Design the housing that hangs under a drone's lower plate and shields its power distribution board. Datum: the plate's underside, at the board's centre; y points aft.

- The board is 70 x 72 x 2 mm, with its lower face 12 mm down. M3 screws at x ±30, y ±31 come up from below into threaded spacers above the board. They need about 4 mm of thread there.
- Six plugs, each 8 x 16 mm, hang from the board at x ±29.5, y -17, 0 and 17. They reach 46 mm down and are pulled from below.
- Two 8.5 mm leads at (±5.75, -6) and one of 20 mm at (0, -25) pass through a 2 mm rubber grommet that must be held in place. The pair ends in one plug of 30 x 15 mm, the 20 mm lead in one of 31 x 22.5 mm, and both plugs must pass through the box.
- Two 2 mm leads leave at (±2.5, 31).
- Rain and spray; water must not collect.
- 50 a year.

With many openings and only 50 a year, the box is printed in nylon powder. PA12 insulates, and a grommet groove costs nothing extra in a print, where a mould would need a moving core.

It measures 78 x 80 mm outside with 2 mm walls. Four bosses merge into the corners and rise to the board's underside. The box is 24 mm deep below the board, so a 30 mm screw passes boss and board and has 4 mm left for the spacer. The rim stops 0.3 mm short of the plate, so the screws clamp the bosses on the board and don't bend the walls.

Two openings of 10 x 52 mm each let three plugs through with 1 mm around the row, and they drain the floor. The thick leads share a 36 x 36 mm window. Its thickened rim has a 2 mm groove for the grommet. A 12 x 7 mm slot passes the thin pair.

The window's rim stands 1.5 mm above the grommet, and behind an unbroken lip water would stand that deep. So the upper lip has a 6 mm wide notch on its left and right sides, down to the grommet, and the water runs off to the plug openings. The 20 mm lead reaches y -35, and the printed lips of a window that ended there could chafe it, so the window reaches 1 mm further forward, to y -36. Its rim runs into the box's front wall there, which leaves 2.5 mm outside the groove. The grommet's designer is asked for the same 1 mm at the front, which makes the grommet 38.4 x 38.4 mm for a groove of 39 x 39 mm.

CAD program (CadQuery, mm):

```python
"""Board box. z runs up from its underside, which lies 36 mm below the plate's."""

import cadquery as cq

CLEAR = {2.5: 2.9, 3: 3.4, 4: 4.5, 5: 5.5, 8: 9}
PLUG_W = 16
PLUG_T = 8
BOX_W = 78
BOX_D = 80
BOX_H = 36
BOX_WALL = 2
BOARD_T = 2
BOARD_GAP = 10
BOARD_HOLES = [(x, y) for x in (-30, 30) for y in (-31, 31)]
BRANCH_X, BRANCH_PITCH = 29.5, 17
BAY_FEED_Y = 31
WINDOW, WINDOW_Y, WINDOW_LIP = (36, 36), -18, 1.5  # the plugs of the thick pair and of the 20 mm lead pass through it
NOTCH_W = 6
GROMMET_T = 2


def rounded(points, width, depth, radius, z, height):
    """Upright blocks with rounded corners, centred on the points, from z up."""
    return (
        cq.Workplane("XY", origin=(0, 0, z))
        .pushPoints(points)
        .rect(width, depth)
        .extrude(height)
        .edges("|Z")
        .fillet(radius)
    )


def window(margin, z, height):
    return rounded([(0, WINDOW_Y)], WINDOW[0] + 2 * margin, WINDOW[1] + 2 * margin, 3 + margin, z, height)


boss_top = BOX_H - BOARD_GAP - BOARD_T
box = rounded([(0, 0)], BOX_W, BOX_D, 6, 0, BOX_H - 0.3).faces("<Z").edges().chamfer(2)
box = box.cut(rounded([(0, 0)], BOX_W - 2 * BOX_WALL, BOX_D - 2 * BOX_WALL, 4, BOX_WALL, BOX_H))

bosses = [(x * 1.06, y * 1.06) for x, y in BOARD_HOLES]
box = box.union(rounded(bosses, 11.5, 11.5, 3.5, BOX_WALL, boss_top - BOX_WALL))
box = box.cut(cq.Workplane("XY").pushPoints(BOARD_HOLES).circle(CLEAR[3] / 2).extrude(boss_top))

box = box.union(window(2 * WINDOW_LIP, BOX_WALL, GROMMET_T + WINDOW_LIP))  # from the floor up, clear of the chamfer below
box = box.cut(window(0, 0, BOX_H))
box = box.cut(window(WINDOW_LIP, BOX_WALL, GROMMET_T))

# notches in the upper lip drain the grommet's top
box = box.cut(
    cq.Workplane("XY", origin=(0, WINDOW_Y, BOX_WALL + GROMMET_T))
    .rect(2 * BRANCH_X, NOTCH_W)
    .extrude(2 * WINDOW_LIP)
)

# the openings for the plugs also drain the floor
box = box.cut(
    rounded([(BRANCH_X, 0), (-BRANCH_X, 0)], PLUG_T + 2, 2 * BRANCH_PITCH + PLUG_W + 2, 2, 0, BOX_WALL)
)
box = box.cut(cq.Workplane("XY").center(0, BAY_FEED_Y).slot2D(12, 7).extrude(BOX_WALL))

result = box
```
